- Lies ready for the day a robot track is lengthened. It then keeps a cable chain on its line along the left side of the trough, and gives it a smooth strip to slide on.
- Chain: 205 mm wide, 40 mm high. Its side cheeks are 12.5 mm thick, and its crossbars lie 4 mm above its underside. All x values count from its centre line, left being negative.
- Floor: two embossed plates end to end, 2,238 mm long in all. Raised grip bars leave x = -120 to -50 free.
- Fixing points: M6 threads under the floor at x = -83, and at 85, 955, 1,205 and 2,075 mm from the near end. They take M6 x 16 button-head screws on 12 mm washers, 4.9 mm high together.
- The chain rolls down into place from above and may land slightly to one side.
- Dry, dusty hall; 60 a year.

An angle does both jobs: its foot is the sliding strip, its leg the side guide. I fold it from 2 mm DC01, laser cut with four 7 mm holes, which are countersunk while it is flat.

The leg's inner face stands at x = -111, 8.5 mm from the chain's side, so the chain can wander a little without rubbing. At 75 mm it rises well above the 40 mm chain and catches a link that comes down off line.

The foot is 48 mm wide and ends at x = -65. It passes under the chain's side cheek and stays inside the strip free of grip bars. One 2,238 mm length bridges the joint between the floor plates, so the chain meets no edge there.

Button heads on washers would spoil the strip: they stand 0.9 mm higher than the 4 mm under the crossbars, and a chain that lands more than 1 mm to the right sets its cheek on them. So the four holes are countersunk at 90° to 13.5 mm, and M6 x 16 countersunk screws without washers lie flush in them. Their heads are 3.7 mm deep and reach 1.7 mm below the 2 mm foot, so I ask the floor's designer to open the 7 mm holes beneath them to 11 mm. Left at 7 mm, those holes would hold the heads 1.2 mm proud and the guide loose.

The model, in CadQuery:

```python
"""Left chain guide.

x = 0 is the leg's outer face, 113 mm left of the chain's centre line; y runs from the near end, and z up from the floor plates.
"""

import cadquery as cq

bay = 1120
tread_gap = 2
tread_y = [315 + bay * k for k in range(3)]
tread_fix = (85, 955)
tread_bore = 7
near_screw_y = [y + f for y in tread_y[:2] for f in tread_fix]
chain_screw = 83
guide_half, guide_foot, guide_h, guide_t, guide_len = 113, 48, 75, 2, 2 * bay - tread_gap
guide_sink = 13.5  # for flush M6 heads, which reach through the foot into the floor's holes


def folded_angle(foot, height, t, y0, y1):
    """A folded angle along y: its foot lies on z = 0 toward +x, its leg stands at x = 0; inner radius 1.5 t."""
    return (
        cq.Workplane("XZ", origin=(0, y1, 0))
        .moveTo(foot, 0)
        .lineTo(foot, t)
        .lineTo(2.5 * t, t)
        .tangentArcPoint((t, 2.5 * t), relative=False)
        .lineTo(t, height)
        .lineTo(0, height)
        .lineTo(0, 2.5 * t)
        .tangentArcPoint((2.5 * t, 0), relative=False)
        .close()
        .extrude(y1 - y0)
    )


span = (0, guide_len)
screws = [y - tread_y[0] for y in near_screw_y]

guide = (
    folded_angle(guide_foot, guide_h, guide_t, *span)
    .copyWorkplane(cq.Workplane("XY", origin=(0, 0, guide_t)))
    .pushPoints([(guide_half - chain_screw, y) for y in screws])
    .cskHole(tread_bore, guide_sink, 90)
)

result = guide
```
